Where a robot joint turns, a rubber band on the moving side rubs against the end of the aluminium housing. Give it something better to run on, and narrow the gap at the housing's mouth.

Measure from the housing's end face, positive inward. The housing is 116 mm outside. Its mouth is bored to 111 mm for a depth of 2.2 mm, where it steps in to 110 mm. The moving rim inside it is 93 mm across. The band's edge presses along the axis at a radius of 57 to 58 mm, and needs its running face 0.8 mm outside the housing's end.

The joint turns up to ±360° at 180°/s, which is 0.18 m/s at the band. There is no lubrication, and rubber dust must stay low. 12,000 a year.

Rubber running dry at 0.18 m/s wants a slippery face, so the ring is PTFE. It is a plain ring of revolution, so I turn it.

A lip 0.8 mm thick covers the housing's end out to 116 mm and gives the band its face where it needs it. The rest of the ring goes 2.2 mm into the mouth and stops at the step, 3 mm in all. Its 111.08 mm outside is pressed into the 111 mm bore. That is light, and PTFE shrinks about 0.011 mm more than the bore for each degree, so some 7 °C below the temperature of fitting the press is gone. But the band pushes the ring inward all the time, and keeps it in the mouth. If the band then drags it round, the sliding is still on PTFE, so no other fixing is needed. A 0.3 mm chamfer starts it in the bore.

The inside is turned to 93.5 mm, and the press closes it by about 0.09 mm. That leaves 0.21 mm round the moving rim, close enough to keep coarse dirt out without rubbing.

CAD program (build123d, mm):

```python
"""Large wear ring."""

from types import SimpleNamespace as Sizes
from build123d import *

WIDE = Sizes(r=58, rim=46.5, neck=44, bore=41.5, teeth=20, screw_r=51, screw=5, head=8.8)  # the clamp under the rubber band
SPIGOT_LIP = 33.3
LARGE = Sizes(
    name="Large", r=58, end=-63, branch=62, blend=5, wall=2.6, rim=40, slant=18,
    top=71, top_tilt=5, top_edge=10, crown=900, posts=(45, 135, 225, 315), post_r=50, cap_screw=12, skirt_end=48, wear_proud=0,
    # gear and output bearing
    gear=25, gear_r=55, seat=-19, brim=3.5, outer_ring=20, pitch_r=31.75, spline_r=42.5, spline=(-56, -46), cord=1, brim_seal=93, spline_seal=67,
    bolt=4, bolts=12, gear_bolt_r=51, gear_bolt=30, flange_bolts=16, flange_bolt_r=37.5, flange_bolt=25, flange_web=6, flange_r=WIDE.rim,
    # shaft, bearings and seal as (bore, outside, width)
    bulkhead=6, front=(30, 42, 7), front_z=-64.5, preload=1.5, rear=(35, 47, 7), seal=(35, 45, 5), lip=1.5,
    shaft_bore=26.5, generator_seat=33, generator_end=-42, shaft_collar=37.5, hub_seat=32, tube=(21.2, 25.4, 24.5), tube_end=-70.7, steady=(25, 32, 4),
    # motor and brake
    stator=85, stack=13, winding=5.5, stator_rim=2.2, air=63, rotor_bore=51, stack_z=-2, lead_r=47.5, lead_angle=-22,
    star_z=17.5, star=1.9, star_r=41, star_seat=40, star_face=54, circlip=(37.5, 1.75, 6), guard_r=45.4, guard=(-14, 30),
    pressure_ring=0.91, hub_flats=38.4, star_spring=1.6, spring_free=2.8, spring_sheet=0.6, spring_force=130,
    pin=6, pin_r=38, pin_angle=180, solenoid=19, nose=12, nose_pitch=1,
    # plate, encoders and board
    plate_z=21, plate=3.04, plate_r=53.8, plate_hole=27, flat=41, tab=47.5, pole_pairs=64, head_r=24.28, ring_bore=24, pillar=24, bundle_r=1.8,
    boss=3.6, boss_r=48.5, dowel=(4, 16), dowels=(105, 255), plate_screw=(4, 12), plate_screws=(75, 165, 195, 285),
    sockets=((-17, 33, 0), (34.5, 15, 90), (-31, 18, 0), (35, -1, 90), (0, -45, 0), (-44, 19, 0), (3, 34, 0)),  # 48 V twice, bus twice, motor, brake, fused 48 V
    leads=(47, 50, 46, 40, 94, 32, 47),  # free lengths of the wires to these sockets
    contacts=2,  # to each pole of the 48 V and to each phase
    rated=67, peak=150)
SMALL = Sizes(
    name="Small", r=37.5, end=-47.5, branch=43.7, blend=6, wall=2.1, rim=22, slant=21,
    top=56.5, top_tilt=2, top_edge=10, crown=500, posts=(60, 180, 300), post_r=30, cap_screw=6, skirt_end=18, wear_proud=0.3,
    # gear and output bearing
    gear=14, gear_r=35, seat=-23.5, brim=2.5, outer_ring=12.5, pitch_r=17.8, spline_r=25, spline=(-47, -41), cord=0.6, brim_seal=57, spline_seal=38,
    bolt=3, bolts=8, gear_bolt_r=32, gear_bolt=20, flange_bolts=8, flange_bolt_r=22, flange_bolt=16, flange_web=5, flange_r=SPIGOT_LIP,
    # shaft, bearings and seal as (bore, outside, width)
    bulkhead=5, front=(17, 26, 5), front_z=-53, preload=1, rear=(20, 27, 4), seal=(20, 26, 4), lip=1,
    shaft_bore=14, generator_seat=19, generator_end=-39, shaft_collar=21.5, hub_seat=18, tube=(9.75, 12.7, 12.2), tube_end=-59, steady=(12, 18, 4),
    # motor and brake
    stator=50, stack=8, winding=4, stator_rim=1.6, air=35, rotor_bore=26, stack_z=-11.5, lead_r=30, lead_angle=-32,
    star_z=2, star=1.21, star_r=25.5, star_seat=22, star_face=31, circlip=(21, 1.2, 4.2), guard_r=28, guard=(-20, 40),
    pressure_ring=0.61, hub_flats=20.6, star_spring=1.2, spring_free=2.1, spring_sheet=0.3, spring_force=38,
    pin=3, pin_r=23.8, pin_angle=120, solenoid=13, nose=8, nose_pitch=0.75,
    # plate, encoders and board
    plate_z=5, plate=1.9, plate_r=34, plate_hole=17, flat=21, tab=27.5, pole_pairs=32, head_r=11.24, ring_bore=11.5, pillar=30, bundle_r=1.4,
    boss=3.4, boss_r=30, dowel=(3, 12), dowels=(90, 210), plate_screw=(3, 8), plate_screws=(150, 270),
    sockets=((-19.5, -2, 180), (2.5, 20, 0), (-19.5, 8, 90), (2.5, 28, 0), (-3, -26.3, 0), (-27, 9, 90)),
    leads=(32, 58, 36, 62, 79, 30), contacts=1,
    rated=7.8, peak=28)
WEAR_RING = 3
WEAR_LIP = 0.8
WEAR_STEP = 0.5
STANDOFF = 10
BOARD = 1.6
ENCODER_GAP, ENCODER_RING, ENCODER_TRACKS, ENCODER_HUB = 1.3, 2.4, 7.2, 4.4  # gap: a read head of 0.9 and 0.4 of air
BUSH_SEAT = 3
BRIDGE = 2
FRICTION_WASHER = 1
BRAKE_SHIM = 0.5
CAP_FLOOR = 2
for j in (LARGE, SMALL):  # heights that follow from the stack
    j.wear_z = j.end - j.wear_proud
    j.mouth = j.wear_z + WEAR_LIP
    j.web = j.spline[0] - j.flange_web
    j.gear_face = j.seat - j.brim - j.outer_ring
    j.floor = j.seat + j.bulkhead
    j.seal_z = j.seat + j.rear[2] + j.lip
    j.stack_top = j.stack_z + j.stack
    j.hub_z = j.stack_z - 2.5
    j.washers = (j.star_z - FRICTION_WASHER, j.star_z + j.star)
    j.pressure_z = j.washers[1] + FRICTION_WASHER
    j.flats_z = j.pressure_z - FRICTION_WASHER / 2
    j.spring_z = j.pressure_z + j.pressure_ring
    j.shim_z = j.spring_z + j.star_spring
    j.circlip_z = j.shim_z + BRAKE_SHIM
    j.plate_top = j.plate_z + j.plate
    j.dowel_z = j.plate_top - j.dowel[1]
    j.dowel_hole, j.screw_hole = round(j.dowel[1] - j.plate + 1), round(j.plate_screw[1] - j.plate + 3)
    j.board_z = j.plate_top + STANDOFF
    j.hub_top = j.board_z - ENCODER_GAP - ENCODER_RING
    j.steady_z = j.hub_top - j.steady[2]
    j.board_top = j.board_z + BOARD
    j.ring_z = j.board_top + ENCODER_GAP
    j.ring_r = j.head_r + ENCODER_TRACKS / 2
    j.tube_top = j.ring_z + ENCODER_RING + ENCODER_HUB
    j.bridge_z = j.board_top + STANDOFF
    j.bridge_posts, j.bridge_pillar = (j.posts[0], j.posts[-1]), j.pillar - STANDOFF - BRIDGE
    j.cap_seat = j.board_top + j.pillar + CAP_FLOOR
    j.pocket = j.front_z - j.preload
    j.flange_end = j.tube_end - BUSH_SEAT


def outline(corners, plane=Plane.XY):
    """A closed sketch through corners (x, y); a third entry breaks the corner, as on a drawing: "C0.5" or "R3"."""
    with BuildSketch(plane) as sketch:
        with BuildLine():
            Polyline(*[c[:2] for c in corners], close=True)
        make_face()
        for x, y, *broken in corners:
            if broken:
                corner = sketch.vertices().sort_by_distance((x, y))[0]
                (chamfer if broken[0][0] == "C" else fillet)(corner, float(broken[0][1:]))
    return sketch.sketch


def half_section(corners):
    return outline(corners, Plane.XZ)


def wear_ring_section(j):
    """z runs inward from the lip's running face; the housing's end face is at z = 0.8. The rubber band runs on the lip, and keeps the ring in the housing's mouth."""
    inner, outer = j.flange_r + 0.25, j.gear_r + WEAR_STEP + 0.04
    return [(inner, 0), (j.r, 0), (j.r, WEAR_LIP), (outer, WEAR_LIP), (outer, WEAR_RING, "C0.3"), (inner, WEAR_RING)]


j = LARGE
corners = wear_ring_section(j)

with BuildPart() as piece:
    revolve(half_section(corners), Axis.Z)

result = piece.part
```
